Two of these discs orbit side by side in a ring of pins and turn a robot joint. Sizes are from the disc's axis.

- The ring has forty 7.995 mm pins on a 170 mm circle. Its axis lies 1.6 mm from the disc's, and one orbit must move the disc on by one pin.
- Three cranks at radius 47 carry the disc on bare 5 mm rollers, 12.8 long, on 29.998 mm eccentrics, with 0.002 mm play.
- The second disc runs half a turn out of phase; it should be the same part.
- Both share 30 mm between guide washers.
- Three posts pass through midway between the cranks: radius 34 to 67, 22 wide inside, flanks splayed 30 degrees, cast within 1.5 mm.
- A motor shaft needs a 40 mm hole.
- Grease must pass through.
- Each carries 539 N m, five times that momentarily.
- 20,000 a year.

To move on one pin an orbit, the disc has one lobe fewer than the ring has pins: 39. Their outline is the path of the pins less a pin's radius, corrected to leave 0.003 mm on the flanks, which carry the torque, and 0.02 at tips and roots, which don't.

The lobes stand a quarter pitch off the crank bores. Turned over, the disc therefore fits the opposite phase, and one part serves twice.

Rollers run directly in the 40 mm bores, so the forging is 16MnCr5, carburised, with the bores ground. The lobes are milled before hardening with 0.15 mm left on, and then ground, two discs together: hardening warps them by hundredths, too much for flanks with 0.003 to spare and more than lapping could take off. At 14.9 mm thick, each disc has 0.1 free in its half of the space.

The windows are 4 mm larger than the posts all round. The orbit takes 1.6 and the casting up to 1.5, so 0.9 remains. Six 6.6 mm holes beside the crank bores pass grease, and 12 mm of steel remains between bores and lobe roots.

CAD program (CadQuery, mm):

```python
"""Cycloid disc."""

from math import cos, pi, radians, sin, tan
import cadquery as cq

EDGE = 0.5  # usual chamfer
PINS = 40
LOBES = PINS - 1
PIN_CIRCLE_D = 170
PIN_SEAT_D, PIN_PLAY = 8, 0.005  # the pins turn in their seats
PIN_D = PIN_SEAT_D - PIN_PLAY
THROW = 1.6  # shortening factor 0.753
PIN_CORRECTION, CIRCLE_CORRECTION = -0.03, -0.05  # 0.003 on the flanks, 0.02 at tip and root
FORM_PIN_R = (PIN_D - PIN_PLAY) / 2 + PIN_CORRECTION  # a loaded pin lies back in its seat
FORM_CIRCLE_R = PIN_CIRCLE_D / 2 + CIRCLE_CORRECTION
LOBE_TURN = 360 / LOBES / 4  # a quarter pitch off the bores: turned over, the disc is its own partner
DISC_T, LOBE_EDGE = 14.9, 0.3  # the chamfer leads the pins in
WINDOW_GAP = THROW + 2.4  # round each post, which is cast within 1.5
GREASE_D, GREASE_R, GREASE_ANGLE = 6.6, 66, 24  # grease passages beside the crank bores
CRANKS, CRANK_R = 3, 47
CENTRE_BORE = 40  # the way of the motor's pinion shaft
DISC_BORE = 40
POST_TURN = 180 / CRANKS
POST_INNER, POST_OUTER, POST_NOSE, POST_FLANK = 34, 67, 22, 30  # trapezoid: radii, inner width, flank angle
POST_CORNER = 5


def polar(radius, angle):
    return radius * cos(radians(angle)), radius * sin(radians(angle))


CRANK_ANGLES = [360 / CRANKS * k for k in range(CRANKS)]
CRANK_PLACES = [polar(CRANK_R, a) for a in CRANK_ANGLES]
GREASE_PLACES = [polar(GREASE_R, a + side * GREASE_ANGLE) for a in CRANK_ANGLES for side in (-1, 1)]


def through_hole(d, low, high, edge):
    """A hole from low to high, chamfered at both mouths."""
    r = d / 2
    return (
        cq.Workplane("XZ")
        .polyline([(0, low), (r + edge, low), (r, low + edge),
                   (r, high - edge), (r + edge, high), (0, high)])
        .close()
        .revolve(360, (0, 0, 0), (0, 1, 0))
    )


def lobe_point(pitches):
    """A point of the disc's rim, so many lobes on from its first root: the pins' trochoid less a pin's radius."""
    t = 2 * pi * pitches / LOBES
    turn = radians(LOBE_TURN)
    slow = cq.Vector(cos(t + turn), sin(t + turn), 0)
    fast = cq.Vector(cos(PINS * t + turn), sin(PINS * t + turn), 0)
    pin = slow * FORM_CIRCLE_R - fast * THROW
    normal = (slow * FORM_CIRCLE_R - fast * (THROW * PINS)).normalized()
    return pin - normal * FORM_PIN_R


def post_window(grow):
    """The disc's window, lying along +X: a carrier post at its root, grown all round."""
    far_x, far_y = POST_INNER + POST_OUTER, POST_NOSE / 2 + POST_OUTER * tan(radians(POST_FLANK))
    return (
        cq.Workplane("XY", origin=(0, 0, -DISC_T))
        .polyline([(POST_INNER, -POST_NOSE / 2), (far_x, -far_y), (far_x, far_y), (POST_INNER, POST_NOSE / 2)])
        .close()
        .offset2D(grow, "intersection")
        .extrude(2 * DISC_T)
        .intersect(cq.Workplane("XY").cylinder(2 * DISC_T, POST_OUTER + grow))
        .edges("|Z")
        .filter(lambda e: abs(e.Center().y) > 1)
        .fillet(POST_CORNER + grow)
    )


# The two discs of a unit are finished together after hardening and stay a pair.
steps = 32
lobe = cq.Edge.makeSpline([lobe_point(k / steps - 0.5) for k in range(steps + 1)])
rim = cq.Wire.assembleEdges(
    [lobe.rotate(cq.Vector(0, 0, 0), cq.Vector(0, 0, 1), 360 / LOBES * k) for k in range(LOBES)]
)
disc = (
    cq.Workplane("XY")
    .add(rim)
    .toPending()
    .extrude(DISC_T)
    .translate((0, 0, -DISC_T / 2))
    .faces("|Z")
    .edges()
    .chamfer(LOBE_EDGE)
)
disc = disc.faces(">Z").workplane(origin=(0, 0, 0)).pushPoints(GREASE_PLACES).hole(GREASE_D)

window = post_window(WINDOW_GAP)
for angle in CRANK_ANGLES:
    disc = disc.cut(window.rotate((0, 0, 0), (0, 0, 1), angle + POST_TURN))

disc = disc.cut(through_hole(CENTRE_BORE, -DISC_T / 2, DISC_T / 2, EDGE))
crank_bore = through_hole(DISC_BORE, -DISC_T / 2, DISC_T / 2, EDGE)
for x, y in CRANK_PLACES:
    disc = disc.cut(crank_bore.translate((x, y, 0)))

result = disc
```
